This housing is the rear barrel of an underwater gripper arm. It keeps the wrist's gearmotor dry at 400 m (4 MPa) and joins the arm to the wrist's bearing nose. 120 a year.

From its rear face, along the axis:
- 0: end cap with a 52 mm spigot, 9 long, one O-ring, bored to 42 mm for the motor's back end; six M3 screws on a 58 mm circle.
- 62: gearmotor's flange. Motor 36 mm across, 60 long behind it; 18 mm pilot, four M3 on a 28 mm circle. Stall torque 5 N m.
- 68: slip ring, kept from turning by two 3 mm pegs on the same circle, 5 long, pointing back. Its wires pass 21.5 mm off the axis.
- 90: O-ring of the nose's 52 mm spigot, pushed in from the front. From 98 the nose is 54 mm.
- 102: six radial M4 threads in the nose.
- 109: nose's shoulder.

An M10 x 1 connector enters at 46, 52° above port, a M5 bleed screw at 54, 33° below starboard. A camera swings past above, 36 mm from the axis; the connector's angle leads its cable past the camera's side.

The motor wants a round, stiff, sealed tube with true bores at both ends. It is turned from 6061 bar and anodised.

Outside diameter is 66 mm, which keeps 3 mm from the camera's sweep. The 7 mm wall is set by the rear M3 threads: on their 58 mm circle they leave 1.5 mm to the sealed bore. Pressure alone asks for less: at the dry 52 mm bore the hoop stress is 2 × 4 × 33² / (33² − 26²) = 21 MPa.

A 5 mm web, left in the bar, carries the motor. Its screws are countersunk, so the slip ring can sit close in front. The web also has two 3.2 mm holes for the pegs and a 5.5 mm one for the wires.

The front bore is 54 mm where the six countersunk screws pass, then narrows by a cone to 52. So the nose's O-ring slides past the screw holes without touching their edges.

The connector gets a 21 mm milled flat, the bleed screw one of 11 mm, since both seal on a face.

The model, in CadQuery:

```python
"""Wrist housing. z runs forward along the axis from the arm's pivot, so the rear face lies at 138; +x is port, +y is up."""

import math
import cadquery as cq

PITCH = {2.5: 0.45, 3: 0.5, 4: 0.7, 5: 0.8, 6: 1, 8: 1.25, 10: 1.5, 16: 2}
CLEARANCE = {2.5: 2.9, 3: 3.4, 4: 4.5, 5: 5.5, 6: 6.6, 8: 9, 10: 11}
PORT_THREAD = 10
PORT_FACE = 21
BLEED_THREAD = 5
BLEED_FACE = 11
SEAM_W, SEAM_DEPTH = 1, 0.3  # the fine grooves round the housings
TUBE_BORE = 52
TUBE_PCD = 58
GEARED_PCD = 28
GEARED_PILOT = 18
SMALL_WEB = 5
WRIST_D = 66
WRIST_SCREW = 240
WRIST_SEAM = 201
RELIEF = 2
RELIEF_CONE = 2.5
WRIST_STEP = 236
WRIST_START = 138
WRIST_END = 247
WRIST_WEB = 200
WRIST_PORT = 184
WRIST_PORT_ANGLE = 52
WRIST_BLEED = (192, 213)
SLIP_PEG = (3, 5)
WEB_WAY = 21.5


def radial(d, z, angle=0):
    return cq.Location((0, 0, 0), (0, 0, 1), angle) * cq.Location((d / 2, 0, z), (0, 1, 0), 90)


def spot_face(d, face):
    """The diameter at which a flat of this size lies wholly in a round body."""
    return math.floor(math.sqrt(d**2 - face**2) * 5) / 5


WRIST_PORT_AT = radial(spot_face(WRIST_D, PORT_FACE), WRIST_PORT, WRIST_PORT_ANGLE)
WRIST_BLEED_AT = radial(spot_face(WRIST_D, BLEED_FACE), *WRIST_BLEED)
WRIST_SCREWS = [radial(WRIST_D - 0.8, WRIST_SCREW, 30 + 60 * k) for k in range(6)]


def sunk_hole(d, depth, over=0):
    """A clearance hole with a countersink for ISO 10642; it runs on upward by 'over' on a curved face."""
    r = CLEARANCE[d] / 2
    head = 1.12 * d
    return (
        cq.Workplane("XZ")
        .polyline([(0, -depth), (r, -depth), (r, r - head), (head + over, over), (0, over)])
        .close()
        .revolve(360, (0, 0), (0, 1))
        .val()
    )


def port(thread, face, depth):
    """A tapped port with a spot face in a round wall."""
    thread_hole = cq.Workplane("XY").circle(thread / 2).extrude(-depth)
    return cq.Workplane("XY").circle(face / 2).extrude(5).union(thread_hole).val()


front = WRIST_WEB + SMALL_WEB
outer = WRIST_D / 2
bore = TUBE_BORE / 2
relief = (TUBE_BORE + RELIEF) / 2

housing = (
    cq.Workplane("XZ")
    .polyline([
        (bore, WRIST_START + 0.6), (bore + 0.6, WRIST_START),
        (outer - 0.5, WRIST_START), (outer, WRIST_START + 0.5),
        (outer, WRIST_SEAM), (outer - SEAM_DEPTH, WRIST_SEAM),
        (outer - SEAM_DEPTH, WRIST_SEAM + SEAM_W), (outer, WRIST_SEAM + SEAM_W),
        (outer, WRIST_END - 0.5), (outer - 0.5, WRIST_END),
        (relief + 0.6, WRIST_END), (relief, WRIST_END - 0.6),
        (relief, WRIST_STEP), (bore, WRIST_STEP - RELIEF_CONE),
        (bore, front), (GEARED_PILOT / 2, front),
        (GEARED_PILOT / 2, WRIST_WEB), (bore, WRIST_WEB),
    ])
    .close()
    .revolve(360, (0, 0), (0, 1))
)

# blind M3 threads, with their core holes two pitches deeper
rear_holes = cq.Workplane("XY", origin=(0, 0, WRIST_START)).polarArray(TUBE_PCD / 2, 30, 360, 6)
housing = housing.cut(rear_holes.circle(3 / 2).extrude(10))
rear_holes = cq.Workplane("XY", origin=(0, 0, WRIST_START)).polarArray(TUBE_PCD / 2, 30, 360, 6)
housing = housing.cut(rear_holes.circle(round(3 - PITCH[3], 1) / 2).extrude(10 + 2 * PITCH[3]))

for place in WRIST_SCREWS:
    housing = housing.cut(cq.Workplane(obj=sunk_hole(4, 8, 0.6).moved(place)))

geared_screw = sunk_hole(3, SMALL_WEB)
housing = housing.cut(
    cq.Workplane("XY", origin=(0, 0, front))
    .polarArray(GEARED_PCD / 2, 45, 360, 4)
    .eachpoint(lambda loc: geared_screw.moved(loc), useLocalCoordinates=True)
)

# way for the slip ring's wires
housing = housing.cut(
    cq.Workplane("XY", origin=(0, WEB_WAY, front)).circle(5.5 / 2).extrude(-SMALL_WEB)
)

# for the pegs that keep the slip ring's case from turning
housing = housing.cut(
    cq.Workplane("XY", origin=(0, 0, front))
    .pushPoints([(GEARED_PCD / 2, 0), (-GEARED_PCD / 2, 0)])
    .circle((SLIP_PEG[0] + 0.2) / 2)
    .extrude(-SMALL_WEB)
)

housing = housing.cut(cq.Workplane(obj=port(PORT_THREAD, PORT_FACE, 8).moved(WRIST_PORT_AT)))
housing = housing.cut(cq.Workplane(obj=port(BLEED_THREAD, BLEED_FACE, 8).moved(WRIST_BLEED_AT)))

result = housing
```
